The battery of a solar panel cleaning robot lies in a tilted carriage and must stay put when the robot is carried or hits a buffer. Datum: the middle of the pack, on the floor's top face.

- The pack weighs 2.9 kg. It is 165 (x) by 140 (y) by 72 high, and stands on pads 6 thick.
- A foam pad, 40 x 130 x 6, goes between the pack's top and its restraint, squeezed by 1.5.
- The floor has M5 threads at x -19, y ±85.
- A plug 23 across rises from the pack's top at x 14, y -55. Keep it free.
- Hold the pack upward and in all four level directions, against three times its weight.
- The pack must come out with one hex key.
- 300 a year, in damp air.

Two screws have to hold five directions, so the restraint is a cross cut from one 2 mm sheet of 5052 and folded.

The long arm is 40 wide. It goes over the pack in y, and its legs drop to feet on the floor with 5.5 holes at y ±85. The short arms run in x and end in tabs that reach 23 mm below the strap's top face. Legs and tabs each leave 0.5 mm to the pack, so it slips out once the strap is off.

The long arm sits at x -19. Centred, it would run into the plug; here it ends at x 1, and the plug starts at 2.5. The top lies 4.5 above the pack, which gives the foam its squeeze.

Three times the weight is 85 N. Spread along the pad over a 143 span, it bends the strap to about 62 MPa.

The part in CadQuery (millimetres):

```python
"""Battery strap. A cross: its legs hold the pack down, and the tabs on its arms hold it in x.

The origin lies at x -19 from the middle of the pack, and 22 below the floor's top face.
"""

import cadquery as cq

SKIN_T = 2
CLEAR = {3: 3.2, 4: 4.5, 5: 5.5, 6: 6.6, 8: 9, 10: 11, 12: 13}
FLOOR_Z = 20
WALL_FOOT = FLOOR_Z + SKIN_T
BATTERY = (165, 140, 72)
BATTERY_AT = (154, 145)
PAD = (40, 130, 6)
PAD_SQUEEZE = 1.5
STRAP_X, STRAP_W, STRAP_FOOT, STRAP_BOLT, STRAP_TAB, STRAP_PLAY = 135, 40, 24, 15, 22, 0.5
BATTERY_Z = WALL_FOOT + PAD[2]
STRAP_TOP = BATTERY_Z + BATTERY[2] + PAD[2] - PAD_SQUEEZE
STRAP_BOLTS = [(STRAP_X, BATTERY_AT[1] + side * (BATTERY[1] / 2 + STRAP_BOLT)) for side in (-1, 1)]
BOTH = (-1, 1)


def bent(plane, corners, thickness, width, radius=None):
    """A sheet whose middle runs through the corners; the inside radius is one thickness, unless it is given."""
    points, radius = [cq.Vector(*c) for c in corners], radius or thickness
    ways = [(b - a).normalized() for a, b in zip(points, points[1:])]
    turns = list(zip(ways[:1] + ways, ways + ways[-1:]))
    across = [cq.Vector(-(u + v).y, (u + v).x) * (thickness / 2 / (1 + u.dot(v))) for u, v in turns]
    outline = [p + n for p, n in zip(points, across)] + [p - n for p, n in zip(points[::-1], across[::-1])]
    sheet = (
        cq.Workplane(plane)
        .workplane(offset=-width / 2)
        .polyline([(p.x, p.y) for p in outline])
        .close()
        .extrude(width)
    )
    middle = cq.Plane.named(plane)
    for p, n, (u, v) in list(zip(points, across, turns))[1:-1]:
        inward = n if u.cross(v).z > 0 else n * -1
        for corner, r in ((p + inward, radius), (p - inward, radius + thickness)):
            at = middle.toWorldCoords((corner.x, corner.y)).toTuple()
            sheet = sheet.edges(cq.selectors.NearestToPointSelector(at)).fillet(r)
    return sheet


y, foot, top = BATTERY[1] / 2 + STRAP_PLAY + SKIN_T / 2, WALL_FOOT + SKIN_T / 2, STRAP_TOP + SKIN_T / 2
toe = BATTERY[1] / 2 + STRAP_FOOT
left, right = (BATTERY_AT[0] - STRAP_X + side * (BATTERY[0] / 2 + STRAP_PLAY + SKIN_T / 2) for side in BOTH)

legs = bent("YZ", [(-toe, foot), (-y, foot), (-y, top), (y, top), (y, foot), (toe, foot)], SKIN_T, STRAP_W)
arms = bent("XZ", [(left, top - STRAP_TAB), (left, top), (right, top), (right, top - STRAP_TAB)], SKIN_T, STRAP_W)
holes = (
    cq.Workplane("XY")
    .workplane(offset=WALL_FOOT)
    .pushPoints([(0, y - BATTERY_AT[1]) for _, y in STRAP_BOLTS])
    .circle(CLEAR[5] / 2)
    .extrude(SKIN_T)
)

result = legs.union(arms).cut(holes)
```
